- Holds a microscope's lamp and condenser over the stage and leads two wires up to the lamp.
- Datum: optical axis (y to the rear) and the top of the body's hollow rear leg, z = 0; mm.
- Leg: 6.6 mm holes at (±34, 158) and (±34, 177), reached from inside; 4 mm dowels standing 8 mm proud at (±34, 167.5); 28 mm wire hole at (0, 170).
- Condenser, hung at z = 163: a 44 mm spigot 8.5 long, grooved for one M5 cone-point screw 4.5 mm up. It comes off for tall flasks.
- Lamp, standing at z = 184: 71.5 mm flange, M3 screws at (±29.5, 0), 36 mm beam.
- Filter holder: 40 wide, 9.7 thick, pushed in 60 mm from the front just under the lamp, held by an M4 ball plunger in a dimple in its right side at (20, -10), z = 179.
- Lamp cover: 2.9 mm screws from below at (±28, 100).
- Someone may lift the 12.7 kg instrument by it: 125 N.
- Wiped with ethanol. 400 a year.

A hollow column and a hollow beam in one piece suit sand casting: a core forms the wire passage, which a two-part die could not. The material is A356 with 5 mm walls and 1.2° draft, powder coated.

- **Passage:** it opens through the foot's 28 mm hole and through the top at y = 46 to 100, under the lamp cover. The wires use both openings, and the core can be held there.
- **Foot:** 14 mm thick, so the M6 bolts get over two diameters of thread. Two 4.03 mm holes slip over the dowels and place the arm without adjustment.
- **Strength:** the weakest part of the beam is beside the open duct, at the cover's screws. Lifting by the front end gives about 9 MPa there (125 × 140 × 6 / (2 × 13 × 21²)).
- **Lamp end:** the beam is 21 mm deep. A 9 mm deep condenser socket enters from below and a 10 mm filter slot from above, with the 36 mm light hole through both.
- **Machined faces:** the foot, the top, and the underside as far back as y = 75.

The part in FreeCAD (millimetres):

```python
"""Lamp arm. Its foot stands at z = TOP = 238 here, which is z = 0 in the brief; x and y are the same."""

import math
import FreeCAD as App
import Part
from FreeCAD import Vector

DRAFT = 1.2
STOCK = 2.5
CLEAR = {2.5: 2.9, 3: 3.4, 4: 4.5, 6: 6.6}  # screw clearance holes
SINK = {3: 6, 4: 8}  # counterbores for cap screws
PITCH = {2.5: 0.45, 3: 0.5, 4: 0.7, 5: 0.8, 6: 1}
M3_DEEP = 8.5
EASY = 0.03
SLIDE_PLAY = 0.1
X, Y, Z = Vector(1, 0, 0), Vector(0, 1, 0), Vector(0, 0, 1)


def pairs(*places):
    return [(side * x, *rest) for x, *rest in places for side in (-1, 1)]


TOP = 238
ARM_UNDER, ARM_TOP, ARM_R, ARM_FOOT = 401, 422, 40, 14
ARM_HOLES, ARM_FACED, COVER_SINK, CABLE_Y, CABLE_D = pairs((34, 158), (34, 177)), 75, 10, 170, 28
ARM_DOWELS = pairs((34, 167.5))
DOWEL_D = 4
MOUNT_SPIGOT = 44
MOUNT_IN = 9
MOUNT_CLAMP = 4.5
LIGHT_D = 36
FILTER_W = 40
FILTER_T = 10
FILTER_REACH = 60
COVER_REAR = 112
COVER_HOLES = pairs((28, 100))
LAMP_HOLES = pairs((29.5, 0))
PLUNGER_TAPPED = 11
FILTER_CLICK = -10


def outline(x, corners):
    """A side view (y, z) at x; a corner's third number is its radius."""
    points = [Vector(x, c[0], c[1]) for c in corners]
    bends = []
    for i, (p, c) in enumerate(zip(points, corners)):
        if len(c) < 3:
            bends.append((p, None, p))
            continue
        r = c[2]
        back = (points[i - 1] - p).normalize()
        ahead = (points[(i + 1) % len(points)] - p).normalize()
        half = back.getAngle(ahead) / 2
        reach = r / math.tan(half)
        middle = (back + ahead).normalize() * (r / math.sin(half) - r)
        bends.append((p + back * reach, p + middle, p + ahead * reach))
    edges = []
    for (start, middle, end), following in zip(bends, bends[1:] + bends[:1]):
        if middle is not None:
            edges.append(Part.Arc(start, middle, end).toShape())
        edges.append(Part.LineSegment(end, following[0]).toShape())
    return Part.Wire(edges)


def symmetric(*half):
    return [*half, *[(-x, y) for x, y in half[::-1]]]


def front_prism(corners):
    """A front view (x, z), drawn out along y."""
    points = [Vector(x, -220, z) for x, z in corners]
    return Part.Face(Part.makePolygon(points + points[:1])).extrude(Y * 440)


def drafted(corners, half):
    """A side view (y, z, radius), its corners counter-clockwise, drawn out with draft to both sides of the parting plane x = 0."""
    points = [Vector(c[0], c[1], 0) for c in corners]
    inward = [Z.cross(b - a).normalize() for a, b in zip(points, points[1:] + points[:1])]
    moves = [(a + b) * (math.tan(math.radians(DRAFT)) / (1 + a.dot(b))) for a, b in zip(inward[-1:] + inward, inward)]
    sections = []
    for x in (-half, 0, half):
        moved = [(y + m.x * abs(x), z + m.y * abs(x), *r) for (y, z, *r), m in zip(corners, moves)]
        sections.append(outline(x, moved))
    return Part.makeLoft(sections, True, True)


def tapped(d, depth, at):
    """A tapped hole down from a place, with the drill's point."""
    drill, deep = d - PITCH[d], depth + 3 * PITCH[d]
    return [
        Part.makeCylinder(d / 2, depth, at, -Z),
        Part.makeCylinder(drill / 2, deep, at, -Z),
        Part.makeCone(drill / 2, 0, 0.3 * drill, at - Z * deep, -Z),
    ]


def arm_form():
    foot, top, under = TOP - STOCK, ARM_TOP + STOCK, ARM_UNDER - STOCK
    form = drafted([(146, foot), (196, foot), (190.5, top, 47), (-50, top), (-50, under), (45, under), (ARM_FACED - 3, ARM_UNDER), (140, ARM_UNDER, 20)], 52)
    form = form.common(front_prism(symmetric((50.5, foot - 1), (41, top + 1))))
    form = form.makeFillet(2, [e for e in form.Edges if abs(e.CenterOfMass.x) > 30 and e.CenterOfMass.y > 0 and e.CenterOfMass.z > foot + 5])
    sides = Part.makePolygon([Vector(x, y, 0) for x, y in symmetric((ARM_R, 0), (ARM_R, COVER_REAR - 2), (54, 150), (54, 220))])
    nose = Part.Arc(Vector(-ARM_R, 0, 0), Vector(0, -ARM_R, 0), Vector(ARM_R, 0, 0)).toShape()
    plan = Part.Face(Part.Wire(sides.Edges + [nose]))
    return form.common(plan.extrude(Z * (top + 1)))


def arm_room():
    """The hollow column and the duct that leads the wires under the lamp cover."""
    side = outline(-50, [(151, TOP + ARM_FOOT), (190, TOP + ARM_FOOT), (184.5, ARM_TOP - 5, 38), (100, ARM_TOP - 5), (100, ARM_TOP + 10), (46, ARM_TOP + 10), (46, ARM_UNDER + 5, 4), (145.5, ARM_UNDER + 5, 26)])
    room = Part.Face(side).extrude(X * 100)
    room = room.common(front_prism(symmetric((45, TOP), (35.5, ARM_TOP + 12))))
    plan = [Vector(x, y, 0) for x, y in symmetric((21, 0), (21, 104), (50, 150), (50, 220))]
    room = room.common(Part.Face(Part.makePolygon(plan + plan[:1])).extrude(Z * (ARM_TOP + 12)))
    cable = Part.makeCylinder(CABLE_D / 2, ARM_FOOT + 10, Vector(0, CABLE_Y, TOP - 5))
    return room.fuse(cable).removeSplitter()


arm = arm_form().cut(arm_room())
arm = arm.common(Part.makeBox(120, 300, ARM_TOP - TOP, Vector(-60, -60, TOP)))

cuts = [Part.makeBox(100, 200, 10, Vector(-50, ARM_FACED - 200, ARM_UNDER - 10))]

# the filter's slot, open to the front
r, z = (FILTER_W + SLIDE_PLAY) / 2, ARM_TOP - FILTER_T
slot = Part.makePolygon([Vector(-r, 0, z), Vector(-r, -2 * FILTER_REACH, z), Vector(r, -2 * FILTER_REACH, z), Vector(r, 0, z)])
slot_end = Part.Arc(Vector(r, 0, z), Vector(0, r, z), Vector(-r, 0, z)).toShape()
cuts.append(Part.Face(Part.Wire(slot.Edges + [slot_end])).extrude(Z * FILTER_T))

cuts.append(Part.makeCylinder(LIGHT_D / 2, 30, Vector(0, 0, ARM_TOP - 30)))
for x, y in LAMP_HOLES:
    cuts += tapped(3, M3_DEEP, Vector(x, y, ARM_TOP))
for x, y in COVER_HOLES:
    cuts.append(Part.makeCylinder(SINK[3] / 2, COVER_SINK, Vector(x, y, ARM_UNDER)))
    cuts.append(Part.makeCylinder(CLEAR[3] / 2, 30, Vector(x, y, ARM_UNDER)))
for d, places in ((6, ARM_HOLES), (DOWEL_D + EASY, ARM_DOWELS)):
    for x, y in places:
        cuts.append(Part.makeCylinder(d / 2, ARM_FOOT + 2, Vector(x, y, TOP)))

# the condenser's socket and its clamp screw
cuts.append(Part.makeCylinder(MOUNT_SPIGOT / 2, MOUNT_IN, Vector(0, 0, ARM_UNDER)))
cuts.append(Part.makeCylinder(2.5, ARM_R + 1, Vector(0, 0, ARM_UNDER + MOUNT_CLAMP), X))

# the filter's spring plunger: a thread, and clearance beyond it
plunger = Vector(FILTER_W / 2, FILTER_CLICK, ARM_TOP - FILTER_T / 2)
cuts.append(Part.makeCylinder(4 / 2, PLUNGER_TAPPED, plunger, X))
cuts.append(Part.makeCylinder(CLEAR[4] / 2, ARM_R - PLUNGER_TAPPED, plunger + X * PLUNGER_TAPPED, X))

for tool in cuts:
    arm = arm.cut(tool)

result = arm.removeSplitter()
Part.show(result)
```
